- Stops water and dust that reach a data socket from getting past it into a motor's electronics housing.
- The socket's nose, 16.1 mm wide and 13.5 mm high, stands 5.5 mm out of the housing's front wall (datum).
- Round it is a metal collar, 9.5 mm long, 18.2 x 23.2 mm inside at its mouth, with corner radii of 0.9 mm above and 5.3 mm below; it narrows inward by 1° a side. The nose sits 0.65 mm below the collar's centre.
- The plug's opening in the nose is 11.9 mm wide and 10.4 mm high and must stay free.
- Pressed in by hand from the front, after the socket is in place.
- Up to about 95 °C; 20,000 a year.

The gap is uneven: about 1 mm at the sides, but 4 to 6 mm above and below. A moulded block that fills it all suits this better than a ring. Silicone stays soft at 95 °C and closes over the tolerances of socket and collar.

Outside it is 18.4 x 23.4 mm at its front, which sits 2.5 mm inside the collar's mouth. It tapers inward by 1° a side, as the collar does, so it starts easily and ends up 0.14 mm oversize on each side along its whole length. The hole grips the nose by 0.1 mm at each thin side, and by 0.6 mm above and below, where there is enough rubber to yield. Its first 1.5 mm opens out to lead the nose in.

The block is 7 mm long: 5.5 mm beside the nose and a 1.5 mm lip over its face. The lip stops the seal from being pushed through and adds a second sealing face. Its 13 x 11.4 mm window leaves the plug's opening free.

The part in FreeCAD (millimetres):

```python
"""Socket seal. It fills the collar round the socket's nose, and its lip lies on the socket's face.

z counts outward from the housing's front wall; y is up, from the collar's centre.
"""

import math

import FreeCAD as App
import Part
from FreeCAD import Vector

DRAFT = 1
BOARD_T = 1.6
MODULE_FRONT = 50
BOARD_AT = 12.5
JACK, JACK_FACE = (16.1, 21.7, 13.5), 55.5  # RJ45, IEC 60603-7; its nose lies in the collar, so that a plug's latch stands free
MOUTH_W = 21.6
MOUTH_H = 26.6
MOUTH_AT = 21.5
MOUTH_WALL = 1.7
SEAL_LIP, SEAL_WINDOW = 1.5, (13, 11.4)  # the lip over the socket's face, and the window in it for the plug
SEAL_GRIP, SEAL_SQUEEZE = 0.1, 0.6  # on its thin sides, and above and below the socket, where it is thick
CHAMFER = 0.3


def outline(points, z=0):
    """A rectangle's wire at height z; each point's third number rounds that corner."""
    corners = []
    for i, (x, y, radius) in enumerate(points):
        corner = Vector(x, y, z)
        before = Vector(points[i - 1][0], points[i - 1][1], z)
        after = Vector(*points[(i + 1) % len(points)][:2], z)
        back = (before - corner).normalize() * radius
        ahead = (after - corner).normalize() * radius
        middle = corner + (back + ahead) * (1 - math.sqrt(0.5))
        corners.append((corner + back, middle, corner + ahead))
    edges = []
    for i, (start, middle, end) in enumerate(corners):
        edges.append(Part.Arc(start, middle, end).toShape())
        edges.append(Part.LineSegment(end, corners[(i + 1) % len(corners)][0]).toShape())
    return Part.Wire(edges)


def rounded_box(width, length, radius, x=0, y=0, z=0):
    return outline([(x + i * width / 2, y + j * length / 2, radius) for i, j in ((1, 1), (-1, 1), (-1, -1), (1, -1))], z)


def mouth_corners(grow):
    w, h = MOUTH_W / 2 + grow, MOUTH_H / 2 + grow
    return [(w, h, 2.6 + grow), (-w, h, 2.6 + grow), (-w, -h, 7 + grow), (w, -h, 7 + grow)]


def mouth_shape(grow=0, z=0):
    return outline(mouth_corners(grow), z)


BOARD_TOP = BOARD_AT + BOARD_T
SEAL_L = JACK_FACE - MODULE_FRONT
JACK_MIDDLE = BOARD_TOP + JACK[2] / 2 - MOUTH_AT

# The body narrows by its draft towards z = 0, where its edge is chamfered
height = SEAL_L + SEAL_LIP
slope = math.tan(math.radians(DRAFT))
grow = SEAL_GRIP - MOUTH_WALL
body = Part.makeLoft([
    mouth_shape(grow - height * slope - CHAMFER, 0),
    mouth_shape(grow - (height - CHAMFER) * slope, CHAMFER),
    mouth_shape(grow, height),
], True, True)

bore = Part.makeLoft([
    rounded_box(JACK[0] - 2 * x, JACK[2] - 2 * y, 0.5, 0, JACK_MIDDLE, z)
    for z, x, y in ((0, -0.1, -0.1), (1.5, SEAL_GRIP, SEAL_SQUEEZE), (SEAL_L, SEAL_GRIP, SEAL_SQUEEZE))
], True, True)
window = Part.Face(rounded_box(*SEAL_WINDOW, 0.5, 0, JACK_MIDDLE)).extrude(Vector(0, 0, height))

result = body.cut(bore).cut(window)
Part.show(result)
```
